Front end of a 63 mm bore air cylinder, 20,000 a year. Datum: mounting face, positive toward the barrel.
- Barrel face at 30.5; bore 63 H8 with a 2.3 mm lead-in, sealed by a 60 x 1.5 O-ring.
- Four bolts on a 56.5 square: heads 12 x 24, M8 shanks; heads end just below the mounting face.
- A flange with an open 45 H11 hole centres on it.
- Rod 20, in a pressed bush 20 x 23 x 15 and a packing 28 across, 9 long. Spanner flats on the rod come back to -16.
- Piston stops at 37.5 on a rubber pad; its 33 mm sleeve reaches 13.5, through a floating ring 40 across.
- One side: Rp 3/8 port at 16.5, 9 off the axis; cushion needle, M6 x 0.5 with a 7.9 mm head, at 23, 12 off the other way.
- 1.0 MPa, proof 1.5; -20 to 70 °C.

So many bores meet here that solid metal would be heavy and slow to machine. I die-cast the cap in A380. Pockets up to 27 mm deep leave eight ribs, a hub and four bolt bosses.

At 75 mm square, the 12.5 mm bolt bores keep about 2.5 mm of side wall. Each bolt clamps 6 mm of metal.

A spigot of 62.94 x 6.2 mm centres the cap in the barrel. It is turned in one chucking with the bush's 23 H7 seat, so rod and bore line up. Its O-ring groove starts 2.5 mm in, past the lead-in.

The nose ends at -14, clear of the spanner flats, and holds the packing behind a 22.4 mm lip. The floating ring sits in a 41.6 mm groove behind a 37.4 mm lip.

The pad gets a dovetail that stops short of a 2.5 mm bypass, which leads trapped air to the needle.

The model, in build123d:

```python
"""Front cap."""

import functools
import math
from build123d import *

BORE = 63
LEAD_IN, EDGE_BREAK = 0.5, 0.3  # chamfers on seats and spigots, and on the mouths of holes
LEAD_ANGLE = 20
BUSH_LEAD_L = 1
CAP_W, CAP_T, CAP_R, CAP_EDGE = 75, 30.5, 3, 0.6
SIDE_DRAFT, CORE_DRAFT = 0.9, 2
FRONT, REAR = -1, 1  # the side of x on which each cap has its port
BOLT_SQUARE = 56.5  # mounting pattern, ISO 15552 and JIS, 63 bore
COLLAR_D, COLLAR_H, COLLAR_PLAY = 45, 4, 0.2  # centres a flange, foot or clevis with a 45 H11 hole
NOSE_D, NOSE_L = 36, 14
HUB_D, RIM_INSIDE, CORNER_BOSS_R = 47, 68.6, 9
POCKET_R, CELL_R, POCKET_FILLET = 3, 2.5, 1
RIB_W, RIB_DROP, RIBS = 2.4, 4, 8
POCKET_DEPTH, PORT_SHELF, NEEDLE_SHELF, SLOT_W = 27, 11, 17, 5.6
SPIGOT_D, SPIGOT_H = BORE - 0.06, 6.2  # turned f8 with the bush's seat: it centres the cap in the H8 bore
BARREL_GROOVE_D = 60.7
BARREL_GROOVE_W = 2
BARREL_GROOVE_AT = 2.5
PAD_R, PAD_DEPTH, PAD_GAP = 25.6, 2, 30  # the stop pad's groove leaves so many degrees free for the bypass
DOVETAIL_W, DOVETAIL_ANGLE, DOVETAIL_END_D = 7, 76, 7.2
SAVERS = [(PAD_R, -19, 3.8, 9.5), (PAD_R, 0, 3.8, 8.5), (PAD_R, 19, 3.8, 9.5), (PAD_R, 38, 3.8, 10.7), (27.5, -34, 3, 8.5), (34.3, 36.5, 2.8, 5.5)]  # radius, angle from the port's side, diameter, depth
WELL_D, FRONT_WELL_Z, REAR_WELL_Z = 36, 11.5, 1  # takes the cushion sleeve
BUSH_BOSS_D, MOAT_Z = 27.6, 1  # the well runs on round the bush's boss
RECESS_D, RECESS_W, RECESS_LIP_D, RECESS_LIP = 41.6, 5.5, 37.4, 1.5  # groove of the cushion ring, and the lip that keeps it in
NOSE_MOUTH_D = 25
NOSE_MOUTH_L, NOSE_LIP_D, NOSE_LIP = 1.5, 22.4, 1.5  # the lip behind the mouth backs the rod packing's heel
GLAND_D, GLAND_L, THROAT_D = 28, 6.5, 21  # groove of the rod packing
BOLT_BORE_D = 12.5
BOLT_SEAT_Z, BOLT_CLEAR_D = 24.5, 8.5
PORT_Z, PORT_OFFSET, PORT_BOSS_D = 16.5, 9, 22
PORT_D = 16.66
PORT_CORE_D = 15
PORT_MOUTH_D = 17.5
PORT_THREAD_L, PORT_DEPTH = 15, 17.2  # 11.4 of full thread ahead of the tap's lead
PASSAGE_D, PASSAGE_DEPTH = 9, 27
NEEDLE_Z, NEEDLE_OFFSET = 23, 12
MOUTH_D, MOUTH_DEPTH, MOUTH_BREAK = 10, 2.2, 0.4
VALVE_BORE_D, VALVE_BORE_DEPTH = 8, 9
NEEDLE_THREAD_D = 6
VALVE_CORE_D = 5.5
VALVE_THREAD_DEPTH = 16.8
SEAT_D, SEAT_DEPTH, SEAT_END = 3.5, 20.8, 27
BYPASS_D, BYPASS_R, BYPASS_ANGLE = 2.5, 23.2, 34  # drilled in full metal from the spigot's face, between the stop pad's ends
BUSH_OD = 23
BUSH_L = 15


def tan(degrees):
    return math.tan(math.radians(degrees))


BUSH_LEAD = BUSH_LEAD_L * tan(LEAD_ANGLE)
SPIGOT_Z = CAP_T + SPIGOT_H
BARREL_GROOVE_Z = CAP_T + BARREL_GROOVE_AT
PAD_Z = SPIGOT_Z - PAD_DEPTH
DOVETAIL_MOUTH = DOVETAIL_W - 2 * PAD_DEPTH / tan(DOVETAIL_ANGLE)
RECESS_Z = SPIGOT_Z - RECESS_LIP - RECESS_W
GLAND_Z = NOSE_MOUTH_L + NOSE_LIP - NOSE_L
BUSH_Z = FRONT_WELL_Z - BUSH_L
ON_FACE = (Align.CENTER, Align.CENTER, Align.MIN)


def drill_point(d, angle=140):
    return d / 2 / tan(angle / 2)


def section(points, rounds=(), plane=Plane.XZ):
    """A half section through (radius, height) points; rounds: (point, radius) for each corner that is rounded."""
    with BuildSketch() as half:
        with BuildLine():
            Polyline(*points, close=True)
        make_face()
        for point, radius in rounds:
            fillet(half.vertices().sort_by_distance((*point, 0))[0], radius)
    return plane * half.sketch


def side_plane(x, z):
    """Section plane of a hole in a cap's port side: radius along x, depth along +y."""
    return Plane(origin=(x, -CAP_W / 2, z), x_dir=(1, 0, 0), z_dir=(0, 0, 1))


def side_axis(x, z):
    return Axis((x, 0, z), (0, 1, 0))


def pocket_outline():
    """What the rim, the corner bosses and the hub leave of a cap's outer face."""
    with BuildSketch() as outline:
        Rectangle(RIM_INSIDE, RIM_INSIDE)
        with GridLocations(BOLT_SQUARE + 2 * CORNER_BOSS_R, BOLT_SQUARE + 2 * CORNER_BOSS_R, 2, 2):
            RectangleRounded(4 * CORNER_BOSS_R, 4 * CORNER_BOSS_R, CORNER_BOSS_R, mode=Mode.SUBTRACT)
        fillet([v for v in outline.vertices() if max(abs(v.X), abs(v.Y)) > RIM_INSIDE / 2 - 0.01], POCKET_R)
        Circle(HUB_D / 2, mode=Mode.SUBTRACT)
    return outline.sketch


def cored(outline, depth, floor_r=0):
    """A cast pocket along +z, with draft and a rounded floor."""
    with BuildPart() as pocket:
        extrude(outline, depth, dir=(0, 0, 1))
        draft(pocket.faces().sort_by(Axis.Z)[1:-1], Plane.XY, CORE_DRAFT)
        if floor_r:
            fillet(pocket.faces().sort_by(Axis.Z)[-1].edges(), floor_r)
    return pocket.part


@functools.cache
def cap_pockets(hand):
    """The cored room in a cap's outer face: a shallow ring, and eight deep cells between the ribs."""
    ring, rib = pocket_outline(), RIB_W - 2 * RIB_DROP * tan(CORE_DRAFT)
    with BuildSketch() as cells:
        add(ring)
        with PolarLocations(CAP_W / 2, RIBS):
            Rectangle(CAP_W, rib, mode=Mode.SUBTRACT)
        fillet([v for v in cells.vertices() if min(abs(v.X), abs(v.Y), abs(abs(v.X) - abs(v.Y))) < RIB_W], CELL_R)
    by_y = cells.faces().sort_by(lambda cell: cell.center().Y)
    needle_cell, port_cell = by_y[:2].sort_by(lambda cell: hand * cell.center().X)
    plain_cells = by_y[2:]
    with BuildSketch() as slot:  # keeps the metal between port and needle thin
        add(needle_cell)
        Rectangle(rib + 2 * SLOT_W, 2 * CAP_W, mode=Mode.INTERSECT)
        fillet([v for v in slot.vertices() if abs(v.X) > SLOT_W], CELL_R)
    with BuildPart() as room:
        add(cored(ring, RIB_DROP))
        add(cored(port_cell, PORT_SHELF, POCKET_FILLET))
        with Locations(Location((hand * PORT_OFFSET, 0, PORT_Z), (90, 0, 0))):
            Cylinder(PORT_BOSS_D / 2, CAP_W / 2, align=ON_FACE, mode=Mode.SUBTRACT)
        add(cored(needle_cell, NEEDLE_SHELF, POCKET_FILLET))
        for cell in (*plain_cells, slot.face()):
            add(cored(cell, POCKET_DEPTH, POCKET_FILLET))
    return room.part


def saver_place(hand, radius, angle):
    return Rot(0, 0, hand * angle) * Location((0, -radius, SPIGOT_Z if radius < SPIGOT_D / 2 else CAP_T), (180, 0, 0))


def bypass_turn(hand):
    """Turns +x to where the bypass and the stop pad's gap lie."""
    return Rot(0, 0, -90 - hand * BYPASS_ANGLE)


def bypass_place(hand):
    return bypass_turn(hand) * Pos(BYPASS_R, 0, SPIGOT_Z)


def pad_ends(hand):
    return [bypass_turn(hand) * Rot(0, 0, way * PAD_GAP / 2) * Pos(PAD_R, 0, SPIGOT_Z) for way in (1, -1)]


def open_ring(points, rounds=()):
    """A section turned about z, with the stop pad's gap left open toward +x."""
    with BuildPart() as ring:
        revolve(section(points, rounds, Plane.XZ.rotated((0, 0, PAD_GAP / 2))), Axis.Z, 360 - PAD_GAP)
    return ring.part


@functools.cache
def cap_blank(hand):
    """A cap without its holes: drafted square, pocketed face, collar or nose, and spigot."""
    lean, root = tan(CORE_DRAFT), (COLLAR_D - COLLAR_PLAY) / 2
    collar, nose = (root - COLLAR_H * lean, -COLLAR_H), (NOSE_D / 2 - (NOSE_L - COLLAR_H) * lean, -NOSE_L)
    nose_root = (NOSE_D / 2, -COLLAR_H)
    if hand == FRONT:
        boss = section([(0, 0), (root, 0), collar, nose_root, nose, (0, -NOSE_L)], [(collar, CAP_EDGE), (nose_root, POCKET_FILLET), (nose, CAP_EDGE)])
    else:
        boss = section([(0, 0), (root, 0), collar, (0, -COLLAR_H)], [(collar, CAP_EDGE)])
    pockets = cap_pockets(hand)
    savers = [saver_place(hand, radius, angle) * cored(Circle(d / 2), depth, POCKET_FILLET) for radius, angle, d, depth in SAVERS]
    with BuildPart() as cap:
        with BuildSketch(Plane((0, 0, CAP_T), z_dir=(0, 0, -1))):
            RectangleRounded(CAP_W, CAP_W, CAP_R)
        extrude(amount=CAP_T, taper=SIDE_DRAFT)
        fillet(cap.faces().sort_by(Axis.Z)[0].edges(), CAP_EDGE)
        add(pockets, mode=Mode.SUBTRACT)
        revolve(boss, Axis.Z)
        with Locations((0, 0, CAP_T)):
            Cylinder(SPIGOT_D / 2, SPIGOT_H, align=ON_FACE)
        chamfer(cap.faces().sort_by(Axis.Z)[-1].edges(), EDGE_BREAK)
        add(savers, mode=Mode.SUBTRACT)
    return cap.part


def well_corner(floor):
    return WELL_D / 2 - (RECESS_Z - floor) * tan(CORE_DRAFT), floor


def well_floor(hand):
    """The cast floor of the sleeve's well, from the middle outward, and its rounded corners."""
    if hand == REAR:
        return [well_corner(REAR_WELL_Z)], [(well_corner(REAR_WELL_Z), POCKET_FILLET)]
    points = [(BUSH_BOSS_D / 2, FRONT_WELL_Z), (BUSH_BOSS_D / 2 + (FRONT_WELL_Z - MOAT_Z) * tan(CORE_DRAFT), MOAT_Z), well_corner(MOAT_Z)]
    return points, [(point, POCKET_FILLET) for point in points]


def machined_cap(hand, bore):
    """The blank with its central bore, grooves, bolt holes, port, cushion valve and bypass."""
    port_x, needle_x = hand * PORT_OFFSET, -hand * NEEDLE_OFFSET
    port = section([
        (0, 0), (PORT_MOUTH_D / 2, 0), (PORT_D / 2, (PORT_MOUTH_D - PORT_D) / 2), (PORT_D / 2, PORT_THREAD_L), (PORT_CORE_D / 2, PORT_THREAD_L), (PORT_CORE_D / 2, PORT_DEPTH),
        (PASSAGE_D / 2, PORT_DEPTH + drill_point(PORT_CORE_D - PASSAGE_D)), (PASSAGE_D / 2, PASSAGE_DEPTH), (0, PASSAGE_DEPTH + drill_point(PASSAGE_D)),
    ], plane=side_plane(port_x, PORT_Z))
    valve = section([
        (0, 0), (MOUTH_D / 2 + MOUTH_BREAK, 0), (MOUTH_D / 2, MOUTH_BREAK), (MOUTH_D / 2, MOUTH_DEPTH), (VALVE_BORE_D / 2 + EDGE_BREAK, MOUTH_DEPTH), (VALVE_BORE_D / 2, MOUTH_DEPTH + EDGE_BREAK / tan(30)),
        (VALVE_BORE_D / 2, VALVE_BORE_DEPTH), (NEEDLE_THREAD_D / 2, VALVE_BORE_DEPTH), (NEEDLE_THREAD_D / 2, VALVE_THREAD_DEPTH), (VALVE_CORE_D / 2, VALVE_THREAD_DEPTH),
        (VALVE_CORE_D / 2, SEAT_DEPTH), (SEAT_D / 2, SEAT_DEPTH), (SEAT_D / 2, SEAT_END), (0, SEAT_END + drill_point(SEAT_D)),
    ], plane=side_plane(needle_x, NEEDLE_Z))
    floor, rounds = well_floor(hand)
    lip, lip_z = RECESS_LIP_D / 2, SPIGOT_Z - RECESS_LIP
    recess = [(WELL_D / 2, RECESS_Z), (RECESS_D / 2, RECESS_Z), (RECESS_D / 2, lip_z), (lip, lip_z), (lip, SPIGOT_Z - LEAD_IN), (lip + LEAD_IN, SPIGOT_Z), (0, SPIGOT_Z)]
    blank, middle = cap_blank(hand), section([*bore, *floor, *recess], rounds)
    dovetail = bypass_turn(hand) * open_ring([
        (PAD_R - DOVETAIL_W / 2, PAD_Z), (PAD_R + DOVETAIL_W / 2, PAD_Z), (PAD_R + DOVETAIL_MOUTH / 2, SPIGOT_Z), (PAD_R - DOVETAIL_MOUTH / 2, SPIGOT_Z),
    ])
    with BuildPart() as cap:
        add(blank)
        revolve(middle, Axis.Z, mode=Mode.SUBTRACT)
        with BuildSketch(Plane.XY.offset(BARREL_GROOVE_Z)):
            Circle(CAP_W / 2)
            Circle(BARREL_GROOVE_D / 2, mode=Mode.SUBTRACT)
        extrude(amount=BARREL_GROOVE_W, mode=Mode.SUBTRACT)
        with Locations(*pad_ends(hand)):
            Hole(DOVETAIL_END_D / 2, PAD_DEPTH)
        add(dovetail, mode=Mode.SUBTRACT)
        with Locations(Plane((0, 0, 0), z_dir=(0, 0, -1))), GridLocations(BOLT_SQUARE, BOLT_SQUARE, 2, 2):
            CounterBoreHole(BOLT_CLEAR_D / 2, BOLT_BORE_D / 2, BOLT_SEAT_Z)
            CounterSinkHole(BOLT_CLEAR_D / 2, BOLT_BORE_D / 2 + EDGE_BREAK, counter_sink_angle=90)
        revolve(port, side_axis(port_x, PORT_Z), mode=Mode.SUBTRACT)
        revolve(valve, side_axis(needle_x, NEEDLE_Z), mode=Mode.SUBTRACT)
        with Locations(bypass_place(hand)):
            CounterSinkHole(BYPASS_D / 2, BYPASS_D / 2 + EDGE_BREAK, SPIGOT_Z - NEEDLE_Z, counter_sink_angle=90)
    return cap.part


def nose_mouth():
    """The cast opening in the nose, which takes the packing's wiper."""
    r = NOSE_MOUTH_D / 2
    return [(0, -NOSE_L), (r + EDGE_BREAK, -NOSE_L), (r, EDGE_BREAK - NOSE_L), (r - (NOSE_MOUTH_L - EDGE_BREAK) * tan(CORE_DRAFT), NOSE_MOUTH_L - NOSE_L)]


lip = NOSE_LIP_D / 2

result = machined_cap(FRONT, [
    *nose_mouth(), (lip, NOSE_MOUTH_L - NOSE_L), (lip, GLAND_Z - EDGE_BREAK), (lip + EDGE_BREAK, GLAND_Z),
    (GLAND_D / 2, GLAND_Z), (GLAND_D / 2, GLAND_Z + GLAND_L), (THROAT_D / 2, GLAND_Z + GLAND_L), (THROAT_D / 2, BUSH_Z),
    (BUSH_OD / 2, BUSH_Z), (BUSH_OD / 2, FRONT_WELL_Z - BUSH_LEAD_L), (BUSH_OD / 2 + BUSH_LEAD, FRONT_WELL_Z),
])
```
